- Purpose: closes the side of a conveyor stand and gives a fitter access to the belt drive inside.
- Opening: 620 wide × 552 mm high, between 40 mm square profiles. The door's face lies flush with them.
- Datum: hinge line at mid-height, 1.5 mm inside the opening's edge; x toward the latch.
- Hinges: centred 182 mm above and below, each with two M5 screws 30 mm apart at x = 21.5. The door swings 180°.
- Latch: a 16 mm threaded barrel at x = 528.5, 34 mm above mid-height, and an M4 screw 68 mm below it.
- Stop: a round buffer hangs 9 mm down from the opening's top at x = 463.5. Its front is 12 mm behind the door's face.
- Load: its own weight, and slamming against the buffer.
- Dry hall; 60 a year.

A flat sheet of this size would flap, and it would also miss the buffer. Folding all four edges back cures both. The pan is 614 × 546 mm, which leaves 3 mm all round, and its flanges are 12 mm deep, so the top one lands on the buffer just as the face comes flush.

DC01 sheet of 1.52 mm is laser-cut, folded and powder-coated; sixty a year justify no press tool. The door weighs about 4.3 kg. With its centre 308 mm from the hinge line and the hinges 364 mm apart, each hinge sees only 42 × 308 / 364 = 36 N sideways.

The hinge holes are 6.4 mm for pressed-in M5 nuts, because the sheet is too thin for threads. The latch gets a 16.3 mm hole for its barrel and a 4.5 mm one for the screw that stops it turning. Small reliefs at the corners let the flanges fold without tearing.

CAD program (CadQuery, mm):

```python
"""Stand door. The origin is the middle of its outer face, 308.5 from the hinge line; x runs toward the latch, y down and z inward."""

import cadquery as cq

SIDES = (-1, 1)
CLEAR = {3: 3.4, 4: 4.5, 5: 5.5, 6: 6.6, 8: 9.0, 12: 13.5}


def corners(x, y):
    return [(i * x, j * y) for i in SIDES for j in SIDES]


THIN = 1.52
GAP, RELIEF = 3, 1.5
HINGE_PITCH = 30
STAND_HINGE_REACH = 21.5
CLINCH_HOLE = {4: 5.4, 5: 6.4, 6: 8.7}
LOW_DOOR_D = 12
LATCH_DROP = 34
LATCH_HOLE = 16.3
PROFILE = 40
STAND_D = 700
SIDE_L = STAND_D - 2 * PROFILE
LOW_RING = 110
DECK_RING = 702
STAND_OPENING = DECK_RING - LOW_RING - PROFILE
STAND_DOOR_W, STAND_DOOR_H, STAND_HINGE_Y = SIDE_L - 2 * GAP, STAND_OPENING - 2 * GAP, 182
STAND_LATCH_X = SIDE_L / 2 - 90


def channel(plane, span, run, depth):
    """A sheet with two opposite flanges, cut short of the other two bends."""
    t = THIN
    a, reach = span / 2, run / 2 - 2 * t - RELIEF
    return (
        cq.Workplane(plane)
        .moveTo(-a, depth)
        .vLineTo(2 * t)
        .tangentArcPoint((2 * t, -2 * t))
        .hLineTo(a - 2 * t)
        .tangentArcPoint((2 * t, 2 * t))
        .vLineTo(depth)
        .hLineTo(a - t)
        .vLineTo(2 * t)
        .tangentArcPoint((-t, -t))
        .hLineTo(2 * t - a)
        .tangentArcPoint((-t, t))
        .vLineTo(depth)
        .close()
        .extrude(reach, both=True)
    )


def fold(width, height, depth):
    """A sheet with its outer face on z = 0 and four flanges folded up at a radius of one thickness; the corners are relieved."""
    return channel("XZ", width, height, depth).union(channel("YZ", height, width, depth))


def hinge_holes(width, reach, spread):
    return [(-width / 2 - GAP / 2 + reach, i * spread + j * HINGE_PITCH / 2) for i, j in corners(1, 1)]


result = (
    fold(STAND_DOOR_W, STAND_DOOR_H, LOW_DOOR_D)
    .copyWorkplane(cq.Workplane("XY"))
    .pushPoints(hinge_holes(STAND_DOOR_W, STAND_HINGE_REACH, STAND_HINGE_Y))
    .circle(CLINCH_HOLE[5] / 2)
    .cutBlind(THIN)
    .pushPoints([(STAND_LATCH_X, -LATCH_DROP)])
    .circle(LATCH_HOLE / 2)
    .cutBlind(THIN)
    .pushPoints([(STAND_LATCH_X, LATCH_DROP)])
    .circle(CLEAR[4] / 2)
    .cutBlind(THIN)
)
```
